Top cover of a table-top trainer, with the well that takes its plug-in modules. Datum: drive axis, z = 0 on the body's upper edge.

- Body: a 2.5 mm wall round two merged drums, 145 mm and 171 mm across, the larger 62 mm further back. Its width strays by 1 mm. Four screw ports inside it, at (±45.3, -45.3) and (±49.5, 121), are cut back to z = -3, 13 mm across; the rear two have M4 threads from there down.
- Module: a spigot of 95 mm, 94.2 at its foot, reaching down to z = -21.5. It may press there with 230 N; a metal plate lies at z = -24.
- Three steel posts with 9.5 mm seats rise through at (±27, -25.5) and (0, 37). The undersides of their collars lie at z = -21.5.
- Turning output at the centre, 35 mm across, with a 44 mm circlip just under z = -24.
- A release button's 4 mm stem enters the well from the front at z = -7. Its 8 mm head stands 10 mm off the well, on a spring that bears on the well's outside, and must be stopped after 2.1 mm.
- Air socket, 12 mm, at (67, 88); lamp plug, 11 × 7 mm, at (0, 61.5).
- Visible and touched daily. Make 1,500 a year.

Cover and well are one PC-ABS moulding, so there is no joint for dirt round the module. Walls are 2.5 mm. The well's floor fills the space between the metal plate and the posts' collars, which keep it down. The module's 230 N therefore goes straight through the plastic into the plate.

The well opens from 95.8 mm at its floor to 96.5 near the top, then flares to 98.1. That is draft for the mould and a lead-in for the spigot.

The body's stray width decides the rim. A 1.6 mm skirt drops inside it with 0.7 mm of play a side, and the M4 screws pass through 5.5 mm holes. Two ribs stiffen the rear part.

The floor has a 46 mm opening for the output and 9.9 mm holes for the posts. The hole for the button's stem lies across the mould's draw, so it is drilled afterwards at 4.2 mm instead of paying for a slide.

CAD program (CadQuery, mm):

```python
"""Deck."""

import math
import cadquery as cq

FRONT_D, REAR_D, REAR_Y = 145, 171, 62  # a drum round the drive, merged with a drum round the suction cup
WALL = 2.5
SLEEVE_Z, SLEEVE_H = 4, 137
DECK_Z = SLEEVE_Z + SLEEVE_H
RING_Z, RING_H = DECK_Z + WALL, 3.5
MODULE_Z = RING_Z + RING_H + 0.5
SPIGOT_D, SPIGOT_H = 95, 28
WELL_Z = MODULE_Z - SPIGOT_H
WELL_R = SPIGOT_D / 2 + 0.4
PORT_IN = 8.5
PORT_SPOT = 13
SLEEVE_PLAY, PORT_HOLE = 0.7, 5.5  # a side, and for the ports' M4 screws: the extrusion's width strays by 1
REAR_PORTS = [(s * (REAR_D / 2 - PORT_IN) * math.sin(math.radians(40)), REAR_Y + (REAR_D / 2 - PORT_IN) * math.cos(math.radians(40))) for s in (-1, 1)]
STEM_HOLE = 4.2
BUTTON_Z = 134
AIR_PORT_D, AIR_PORT_AT = 12, (67, 88)  # in the deck
POST_SEAT_D = 9.5  # passes through the deck
POSTS = [(-27, -25.5), (27, -25.5), (0, 37)]
LIGHT_R = 61.5  # the lamps' plug lies on this circle round the drive's axis
LIGHT_PLUG = (0, LIGHT_R)
LATCH_TRAVEL = 2
SPRING_L = 10
CORNER_R, ROOT_FILLET = 1.2, 0.7  # inside corners of mouldings: between walls, and at the roots of ribs and bosses


def turned(points):
    """A piece turned round the z axis, from its half section (radius, z)."""
    return cq.Workplane("XZ").polyline(points).close().revolve(360, (0, 0), (0, 1))


def twin_drums(inset):
    """The outline of the merged drums, with the corners between them rounded."""
    front, rear, r = FRONT_D / 2 - inset, REAR_D / 2 - inset, 1 + inset
    # the centre of the rounding, and where it touches the drums
    y = ((front + r) ** 2 - (rear + r) ** 2 + REAR_Y**2) / (2 * REAR_Y)
    x = math.sqrt((front + r) ** 2 - y**2)
    x1, y1 = x * front / (front + r), y * front / (front + r)
    x2, y2 = x * rear / (rear + r), REAR_Y + (y - REAR_Y) * rear / (rear + r)
    return (
        cq.Workplane("XY")
        .moveTo(-x1, y1)
        .threePointArc((0, -front), (x1, y1))
        .tangentArcPoint((x2, y2), relative=False)
        .threePointArc((0, REAR_Y + rear), (-x2, y2))
        .tangentArcPoint((-x1, y1), relative=False)
        .close()
    )


def is_rim_root(edge):
    """On the deck's underside, but not on its outer edge."""
    return abs(edge.Center().z) < 0.01 and all(abs(edge.radius() - r) > 0.1 for r in (1, FRONT_D / 2, REAR_D / 2))


def is_rib_root(edge):
    """On the deck's underside, and straight along x or y."""
    box = edge.BoundingBox()
    return abs(edge.Center().z) < 0.01 and min(box.xlen, box.ylen) < 0.05


WELL_FLOOR = WELL_Z - DECK_Z  # the deck's z = 0 lies on the upper edge of the sleeve, the body's extruded wall
WELL_FACE = WELL_R + WALL + 0.35 * (BUTTON_Z - DECK_Z - WELL_FLOOR + WALL) / (WALL - WELL_FLOOR)  # where the button's spring bears
BUTTON_TRAVEL = LATCH_TRAVEL + 0.1
DECK_SEAT = 0.3  # under its screws' heads

# plate and rim
deck = twin_drums(0).extrude(WALL).faces(">Z").edges().fillet(0.8)
rim = twin_drums(WALL + SLEEVE_PLAY).extrude(-WALL).cut(twin_drums(WALL + SLEEVE_PLAY + 1.6).extrude(-WALL))
deck = deck.union(rim)
deck = deck.edges().filter(is_rim_root).fillet(0.4)  # small, so that the sleeve's edge keeps its play

# outside of the well
well = turned([(0, WELL_FLOOR - WALL), (WELL_R + WALL, WELL_FLOOR - WALL), (WELL_R + WALL + 0.35, 0), (0, 0)])
deck = deck.union(well.faces("<Z").edges().fillet(CORNER_R + WALL))
reach = WELL_R + WALL + 1
deck = deck.edges(cq.selectors.BoxSelector((-reach, -reach, -0.1), (reach, reach, 0.1), boundingbox=True)).fillet(CORNER_R)

# ribs
rib_y = (44.5 + 137) / 2
ribs = cq.Workplane("XY").pushPoints([(-22, rib_y), (22, rib_y)]).rect(1.5, 137 - 44.5).extrude(-WALL, taper=0.6)
stop = -WELL_FACE - SPRING_L + BUTTON_TRAVEL
stop_rib = cq.Workplane("XY").center(0, stop + 0.7).rect(10, 1.5).extrude(BUTTON_Z + 3.1 - DECK_Z, taper=0.6)  # ends the release button's stroke
deck = deck.union(ribs).union(stop_rib)
deck = deck.edges().filter(is_rib_root).fillet(ROOT_FILLET)

# inside of the well
hollow = turned([(0, WELL_FLOOR), (WELL_R, WELL_FLOOR), (WELL_R + 0.35, WALL - 0.8), (WELL_R + 1.15, WALL), (0, WALL)])
deck = deck.cut(hollow.faces("<Z").edges().fillet(CORNER_R))

# bosses of the rear ports, and the holes
deck = deck.union(cq.Workplane("XY").pushPoints(REAR_PORTS).circle(PORT_SPOT / 2 - SLEEVE_PLAY).extrude(-3))
top = cq.Workplane("XY", origin=(0, 0, WALL))
deck = deck.copyWorkplane(top).pushPoints([(0, 0)]).hole(46)
deck = deck.copyWorkplane(top).pushPoints(POSTS).hole(POST_SEAT_D + 0.4)
deck = deck.copyWorkplane(top).pushPoints(REAR_PORTS).cboreHole(PORT_HOLE, 8.8, WALL - DECK_SEAT)
deck = deck.copyWorkplane(top).pushPoints([AIR_PORT_AT]).hole(AIR_PORT_D + 0.2)
deck = deck.cut(cq.Workplane("XY").center(*LIGHT_PLUG).rect(12, 8).extrude(WALL).edges("|Z").fillet(1))  # the light board's plug hangs through
deck = deck.cut(cq.Workplane("XZ", origin=(0, -WELL_R - 4, BUTTON_Z - DECK_Z)).circle(STEM_HOLE / 2).extrude(-5))

result = deck
```
